- Lies between three hardened planet gears and an aluminium wall, so that the gears do not wear the wall. It must not turn with them.
- The wall's face is z = 0, with a 17 mm hole in its middle. The planets' end faces run at z = 0.6 and need 0.1 mm of end play.
- Planets: centres 12.6 mm from the axis, 10.85 mm across the tooth roots, circling at up to 750 rpm in either direction.
- Fixed ring gear round it, its teeth starting at z = 0.1: 54 internal teeth, tips on 36.7 mm, roots on 39.55 mm. Tooth spaces are 1.14 mm wide on the 37.8 mm pitch circle.
- A 14 mm pinion turns through the middle.
- Greased for life, 5,000 hours. 1,500 a year.

Only 0.5 mm is left between wall and planets once their end play is taken off, so this is a flat washer of 0.5 mm spring steel. It is laser-cut from strip that is already hard: a thin ring hardened after cutting could warp, and 1,500 a year needs no die.

A plain ring would be dragged round by the planets and rub the aluminium itself. Six lugs stop that by standing in the ring gear's tooth spaces. As 54 divides by six, lugs 60° apart all meet a space.

Each lug is 0.9 mm wide, with about 0.11 mm free on either side, and its round tip reaches 19.3 mm from the axis, short of the tooth roots. The gear's teeth start 0.1 mm above the wall, so 0.4 mm of the washer's thickness is held.

The disc is 36.4 mm across, which clears the ring's tooth tips and covers the planets out to their roots. The 16 mm bore leaves 1 mm round the pinion.

The part in build123d (millimetres):

```python
"""Keyed washer."""

from build123d import *

SUN_Z = 18
PLANET_Z = 18
RING_Z = SUN_Z + 2 * PLANET_Z
WASHER_T = 0.5
KEYED_D, KEYED_BORE, LUGS, LUG_W, LUG_TIP = 36.4, 16, 6, 0.9, 19.3  # the lugs stand between the ring gear's teeth

with BuildPart() as washer:
    with BuildSketch():
        Circle(KEYED_D / 2)
        Circle(KEYED_BORE / 2, mode=Mode.SUBTRACT)
        with PolarLocations(KEYED_D / 2, LUGS, 180 / RING_Z):
            SlotOverall(2 * LUG_TIP - KEYED_D, LUG_W)
    extrude(amount=WASHER_T)

result = washer.part
```
